The shaft joins propeller, gear and bearings in one rotor of a camera quadcopter. Heights count up from the lower bearing's underside.

Two 3 mm bore bearings lie at 0 to 4 and 19 to 23 mm, with a loose spacer between. Their inner rings are 4.4 mm outside. A plastic gear sits from 23 to 42.3 mm. It grips the shaft from 24 to 30 mm in a D-shaped bore: 2.94 mm round, with its flat 1.075 mm from the axis. The propeller follows, with a 3 mm bore, up to 50.8 mm. Then come a 0.3 mm washer, a 2.2 mm M2 lock nut, a silicone washer squeezed to 1.2 mm, and a spinner threaded M2 from 54.5 to 60.1 mm.

The propeller pulls up with 3.4 N at 5,450 rpm. The gear's hub drives it directly, so its torque bypasses the shaft. The shaft must carry that lift into the lower bearing's inner ring and clamp the whole stack. Damp grass is normal. Annual need: 120,000.

At 120,000 a year, a pin with a collar is best headed from wire: turning it from 4.4 mm bar would cut more than half the metal away. Stainless 304 resists damp. The thread is rolled, and the journal and flat are ground.

The collar is 4.4 mm across and 1.2 mm thick. It covers the inner ring and no more, so it clears the shield while it takes the lift.

The journal is 2.99 mm, a sliding fit in the bearings. The flat lies 1.1 mm from the axis and starts at 22.5 mm, just below the gear, which it keys with a light press. The lift passes through the M2 thread, the thinnest section, at only 3.4 / 2.07 = 1.6 MPa.

The full diameter ends at 49.4 mm and tapers to the M2 thread at 50.2 mm, below the propeller's top at 50.8 mm, so the nut clamps the stack and never bottoms. The thread runs to 59.3 mm and leaves the spinner 4.8 mm of engagement.

The model, in CadQuery:

```python
"""Rotor shaft. Here z = 0 lies 14.8 mm above the lower bearing's underside."""

import cadquery as cq

DECK_TOP = 8.2
BEARING_BORE = 3
BEARING_W = 4
SPACER_L = 15
TUBE_BOTTOM = DECK_TOP - SPACER_L - 2 * BEARING_W
SHAFT_D, SHAFT_FLAT, COLLAR_D, COLLAR_H = BEARING_BORE - 0.01, 1.1, 4.4, 1.2
FLAT_Z = DECK_TOP - 0.5
SHOULDER_Z = 35.4
SHAFT_STEP = 0.8
SHAFT_END = 44.5
THREAD_D = 2


def make_rotor_shaft():
    """The flat keys it to the gear; the nut clamps propeller, gear, both inner rings and the spacer against the collar"""
    r, foot = SHAFT_D / 2, TUBE_BOTTOM - COLLAR_H
    shaft = (
        cq.Workplane("XZ")
        .polyline([(0, foot), (COLLAR_D / 2 - 0.3, foot), (COLLAR_D / 2, foot + 0.3), (COLLAR_D / 2, TUBE_BOTTOM), (r, TUBE_BOTTOM),
                   (r, SHOULDER_Z - SHAFT_STEP), (THREAD_D / 2, SHOULDER_Z), (THREAD_D / 2, SHAFT_END - 0.3), (THREAD_D / 2 - 0.3, SHAFT_END),
                   (0, SHAFT_END)])
        .close()
        .revolve(360, (0, 0, 0), (0, 1, 0))
    )
    flat = (
        cq.Workplane("XY", origin=(SHAFT_FLAT, 0, FLAT_Z))
        .box(SHAFT_D, SHAFT_D, SHAFT_END, centered=(False, True, False))
    )
    return shaft.cut(flat)


result = make_rotor_shaft()
```
